- Turns a robot's forearm: takes torque from a worm wheel and passes it to the right-hand of two bracket plates.
- Datum: the right plate's outer face; distances run left.
- Right plate: 0 to 10 mm, bore 32. It takes all the torque.
- Ball bearing 30 x 42 x 7: 29 to 36 mm.
- Worm wheel's hub: 36 to 68 mm, bore 22, with two opposite keyways 6 mm wide.
- Ball bearing 20 x 37 x 9: 68 to 77 mm. Spacer ring: to 80 mm.
- Left plate: 80 to 90 mm, bore 20. It needs only support, and is clamped together with ring, bearing and hub.
- Peak torque 134 N m, with a tooth force of about 4 kN on the wheel.
- Grease in the middle, weather at both ends.
- One per robot, 6 robots a year.

Assembly runs from right to left, so the diameters step down that way: 32, 30, 22 and 20 mm. The hub butts against the step from 22 to 30. An M6 screw in the left end draws plate, ring, bearing and hub onto it. The shaft stops 0.5 mm short of the plate's face, so the screw's washer really clamps.

At 134 N m two keys 28 mm long press on the hub with about 110 MPa. One key would see twice that. Between the two keyseats a core of 15 mm is left, which twists at about 200 MPa. That calls for 42CrMo4.

On the right a 58 mm flange, in one piece with the shaft, passes the torque to the plate through eight M5 bolts on a 45 mm circle, about 740 N each.

It is turned from bar, the keyseats are milled and the bearing journals ground.

The model, in CadQuery:

```python
"""Elbow shaft. z runs to the right along its axis, and the right plate's outer face is at z = 50."""

import cadquery as cq

BOTH = (-1, 1)
SLIP = 0.04
TIGHT = 0.012
LEAD_IN = 0.5

ELBOW_SEAT = 22
ELBOW_WHEEL_HUB_X = 14
TUBE_X = (-30, 40)
BRACKET_T = 10
WORM_PLANE_X = -8
WHEEL_FACE = 18
BEARING_BORE, BEARING_WIDTH = 20, 9  # 6904
THIN_BEARING_BORE = 30  # 6806
FLANGE_D, FLANGE_T = 58, 6
BOLT_CIRCLE, BOLT_COUNT, BOLT_CLEARANCE = 45, 8, 5.5  # M5, on the elbow's axis
END_SCREW, END_SCREW_PITCH, END_SCREW_LENGTH = 6, 1, 16
END_SCREW_SEAT = TUBE_X[0] - BRACKET_T - 4

ELBOW_SEAT_X = WORM_PLANE_X - WHEEL_FACE / 2 - 1  # the left bearing's inner face
KEY_MIDDLE, KEY_LENGTH, KEY_WIDTH, KEY_DEPTH = -2, 28, 6, 3.5  # to DIN 6885
BRACKET_PILOT = 32

left, face = TUBE_X[0] - BRACKET_T + 0.5, TUBE_X[1] + BRACKET_T
x0, x1 = ELBOW_SEAT_X - BEARING_WIDTH, ELBOW_SEAT_X + 0.5
x2, x3 = ELBOW_WHEEL_HUB_X, 24

# Radii
end = (BEARING_BORE - SLIP) / 2
small = (BEARING_BORE + TIGHT) / 2
wheel = (ELBOW_SEAT - SLIP) / 2
large = (THIN_BEARING_BORE + TIGHT) / 2
pilot = (BRACKET_PILOT - SLIP) / 2
flange = FLANGE_D / 2

shaft = (
    cq.Workplane("XZ")
    .polyline([
        (0, left),
        (end - LEAD_IN, left), (end, left + LEAD_IN),
        (end, x0),
        (small, x0),
        (small, x1),
        (wheel - 0.3, x1), (wheel, x1 + 0.3),
        (wheel, x2),
        (large - LEAD_IN, x2), (large, x2 + LEAD_IN),
        (large, x3),
        (pilot - 0.3, x3), (pilot, x3 + 0.3),
        (pilot, face),
        (flange - 0.3, face), (flange, face + 0.3),
        (flange, face + FLANGE_T - 0.5), (flange - 0.5, face + FLANGE_T),
        (0, face + FLANGE_T),
    ])
    .close()
    .revolve(360, (0, 0, 0), (0, 1, 0))
)

# Keyseats on both sides
for s in BOTH:
    keyseat = (
        cq.Workplane("YZ", origin=(s * (ELBOW_SEAT / 2 - KEY_DEPTH), 0, KEY_MIDDLE))
        .slot2D(KEY_LENGTH, KEY_WIDTH, 90)
        .extrude(s * (KEY_DEPTH + 1))
    )
    shaft = shaft.cut(keyseat)

# Clearance holes for the flange bolts
shaft = (
    shaft.faces(">Z").workplane(origin=(0, 0, 0))
    .polarArray(BOLT_CIRCLE / 2, 0, 360, BOLT_COUNT)
    .hole(BOLT_CLEARANCE, 16)
)

# Tapped hole for the end screw: blind, with room under the tip and the core hole drilled on
tip = END_SCREW_SEAT + END_SCREW_LENGTH - left
shaft = (
    shaft.faces("<Z").workplane(origin=(0, 0, 0))
    .hole(END_SCREW, tip + 2 * END_SCREW_PITCH)
    .faces("<Z").workplane(origin=(0, 0, 0))
    .hole(END_SCREW - END_SCREW_PITCH, tip + 4 * END_SCREW_PITCH)
)

result = shaft
```
